Each arm of a 215 g quadcopter needs a foot under its motor, to land on and to take scrapes. The arm end is a 2.4 mm plate that reaches 6.8 mm from the motor axis along x and y, with a squared outer corner; an arm up to 8 mm wide leaves it towards the craft's middle. Four M2 screws come up from below on a 9 mm circle. Two opposite ones clamp the plate itself, with heads 3.8 mm across and 2 mm high under it; the other two, M2 x 6, are free to hold the foot, and must enter the motor's 2.4 mm thick base by about 2 mm. Other parts hang 2 mm below the plate and must stay off the floor. A motor may be pressed down with 50 N. The craft needs four, so 1,200 a year.

PA12 printed from powder is tough enough for landings, and it forms a close-fitting shoe without a mould.

The shoe follows the arm end with 0.25 mm of play and a 1 mm wall, which stands 0.9 mm above the plate to shield its edge. An 8.6 mm gap lets the arm out. The floor is 3.6 mm thick, so parts hanging 2 mm under the plate clear the ground by 1.6 mm, and the 50 N goes into a broad sole. Its edge tapers in by 0.6 mm, so that it slides over small steps.

Two 4.3 mm bores go right through, so those screws clamp the plate and not the plastic. The other two heads bear on 1.4 mm of floor. With 2.4 mm of plate, that leaves 2.2 mm of thread for the motor. Their heads end 0.2 mm above the sole, so a worn shoe must be changed early.

CAD program (build123d, mm):

```python
"""Skid."""

import math
from build123d import *

SKID_H = 3.6  # from the floor to the main plate
MAIN_T = 2.4
MAIN_TOP = SKID_H + MAIN_T
PLAY = 0.25  # each side, between a print and what it hugs
PRINT_HOLE = 2.4  # an M2 screw's hole in a print
MOTOR_R = 4.5  # the motor's four M2 on a 9 mm circle
PAD_LOBE = 2.3  # plate round each motor screw
PAD_HORN = 1.5  # radius of the pad's outer corner
SKID_WALL = 1
SKID_RIM = 0.9  # stands above the main plate
SKID_TAPER = (0.6, 3)  # inward at the sole, and over what height
SKID_FLOOR = 1.4  # under the heads of the two screws that hold the skid
PLATE_SCREWS, SKID_SCREWS = (0, 180), (90, 270)  # one pair of a motor's screws bears on the plate itself
HEAD_BORE = 4.3
ARM_GAP = 8.6  # where the arm leaves the skid
BOTTOM = (Align.CENTER, Align.CENTER, Align.MIN)


def polar(radius, angle, about=(0, 0)):
    return about[0] + radius * math.cos(math.radians(angle)), about[1] + radius * math.sin(math.radians(angle))


def corners(sketch, near, within=1.5):
    """The sketch's corners that lie by one of these points, or by its mirror images."""
    return [v for v in sketch.vertices() if any(math.dist((abs(v.X), abs(v.Y)), (abs(x), abs(y))) < within for x, y in near)]


def motor_pad(more=0):
    """The end of the rear left arm, about its motor: a lobe round each screw, and a horn that takes the knocks."""
    lobe, reach = PAD_LOBE + more, MOTOR_R + PAD_LOBE + more
    with BuildSketch() as pad:
        with BuildLine():
            Polyline((-MOTOR_R, lobe), (-lobe, lobe), (-lobe, MOTOR_R))
            RadiusArc((-lobe, MOTOR_R), (0, reach), lobe)
            Polyline((0, reach), (reach, reach), (reach, 0))
            RadiusArc((reach, 0), (MOTOR_R, -lobe), lobe)
            Polyline((MOTOR_R, -lobe), (lobe, -lobe), (lobe, -MOTOR_R))
            RadiusArc((lobe, -MOTOR_R), (0, -reach), lobe)
            RadiusArc((0, -reach), (-reach, 0), reach)
            RadiusArc((-reach, 0), (-MOTOR_R, lobe), lobe)
        make_face()
        fillet(corners(pad, [(lobe, lobe)], 0.1), 2 - more)
        fillet(corners(pad, [(reach, reach)], 0.1), PAD_HORN + more)
    return pad.sketch


with BuildPart() as skid:
    with BuildSketch():
        add(motor_pad(SKID_WALL + PLAY - SKID_TAPER[0]))
    with BuildSketch(Plane.XY.offset(SKID_TAPER[1])) as full:
        add(motor_pad(SKID_WALL + PLAY))
    loft(ruled=True)
    extrude(full.sketch, MAIN_TOP + SKID_RIM - SKID_TAPER[1], dir=(0, 0, 1))
    fillet(skid.edges().group_by(Axis.Z)[-1], 0.5)
    with BuildSketch(Plane.XY.offset(SKID_H)):
        add(motor_pad(PLAY))
        with Locations(polar(8, 225)):
            Rectangle(10, ARM_GAP, rotation=45)
    extrude(amount=MAIN_TOP, mode=Mode.SUBTRACT)
    with Locations(*[polar(MOTOR_R, a) for a in PLATE_SCREWS]):
        Hole(HEAD_BORE / 2)
    with Locations(*[polar(MOTOR_R, a) for a in SKID_SCREWS]):
        Hole(PRINT_HOLE / 2)
        Cylinder(HEAD_BORE / 2, SKID_H - SKID_FLOOR, align=BOTTOM, mode=Mode.SUBTRACT)

result = skid.part
```
